This sheet is stacked 52 mm high to make one of the twelve wound teeth of a servo motor's stator. We need about 50 million sheets a year.

All radii are from the motor's axis. The rotor has ten poles; its magnets reach 41.2 mm and their band 41.5 mm. The frame has a 120.00 mm bore and is shrunk over the closed ring; the shop accepts up to 0.1 mm of interference. Neighbouring teeth sit 30° apart and are joined by a weld down each outer seam, which must not stand proud.

Each tooth carries 54 turns of 0.9 mm wire, wound before the ring is closed. End insulators have 1.5 mm pegs at radii 44.6 and 52.2 mm on the tooth's centreline. In three of the teeth a 2 mm dowel at 56.55 mm takes 137 N of tangential load. The flux alternates at 125 Hz, and at 250 Hz at top speed.

At 50 million a year only stamping from coil makes sense. I take 0.5 mm M400-50A, thin enough for 250 Hz, coated with a varnish that bonds the sheets into a tooth in the die.

The tooth is 11 mm wide and the yoke 5.6 mm deep at the seams. The shoe spans 24° of the 30°, which leaves a 4.4 mm slot opening. That would cramp a winding needle, but the tooth is wound alone. The 84 mm bore runs 0.5 mm clear of the rotor's band.

On one edge a round tongue of 0.98 mm radius enters the next tooth's 1.00 mm groove and lines the ring up. A small notch at the outer corner sinks the weld bead. The outside is 120.09 mm, for a 0.09 mm shrink fit.

Two 1.6 mm holes take the pegs. The dowel's slot is 2.8 mm long radially but only 2.15 mm wide, so it holds the angle and leaves the centring to the frame.

CAD program (build123d, mm):

```python
"""Stator lamination. One tooth with its share of the yoke. A tongue keys into the next tooth's groove, and the notch over it sinks the seam's weld.
The round holes take the insulators' pegs; the slot takes a stacking pin, and in three teeth a dowel of the flange."""

import math
from build123d import *

DRAFT = 1.5
STATOR_SEAT = 120
SLOTS = 12
SHEET_T = 0.5
STATOR_D, STATOR_BORE = STATOR_SEAT + 0.09, 84
TOOTH_W, SHOE_X, SHOE_ANGLE, SHOE_T, YOKE_X, TONGUE_R, TONGUE_AT, SEAM_R = 11, 43.6, 12, 1.1, 52.6, 1, 56.8, 0.6
STATOR_PIN_R = 56.55
STATOR_PIN_SLOT = (2.8, 2.15)
PEG_X = (44.6, 52.2)
PEG_HOLE = 1.6


def polar(radius, angle):
    return radius * math.cos(math.radians(angle)), radius * math.sin(math.radians(angle))


def lean(height, angle=DRAFT):
    return height * math.tan(math.radians(angle))


def around(radius, angles):
    return [polar(radius, a) for a in angles]


edge, outer, bore, half = 180 / SLOTS, STATOR_D / 2, STATOR_BORE / 2, TOOTH_W / 2
with BuildPart() as part:
    with BuildSketch():
        with BuildLine():
            ThreePointArc(polar(outer, -edge), (outer, 0), polar(outer, edge))
            ThreePointArc(polar(bore, -SHOE_ANGLE), (bore, 0), polar(bore, SHOE_ANGLE))
            for side in (-1, 1):
                Polyline([(x, side * y) for x, y in (polar(outer, edge), (YOKE_X, lean(YOKE_X, edge)), (YOKE_X, half), (SHOE_X, half), polar(bore + SHOE_T, SHOE_ANGLE), polar(bore, SHOE_ANGLE))])
        make_face()
        with Locations(polar(TONGUE_AT, edge)):
            Circle(TONGUE_R - 0.02)
        with Locations(polar(TONGUE_AT, -edge)):
            Circle(TONGUE_R, mode=Mode.SUBTRACT)
        with Locations(around(outer, (-edge, edge))):
            Circle(SEAM_R, mode=Mode.SUBTRACT)
        with Locations([(x, 0) for x in PEG_X]):
            Circle(PEG_HOLE / 2, mode=Mode.SUBTRACT)
        with Locations((STATOR_PIN_R, 0)):
            SlotOverall(*STATOR_PIN_SLOT, mode=Mode.SUBTRACT)
    extrude(amount=SHEET_T)

result = part.part
```
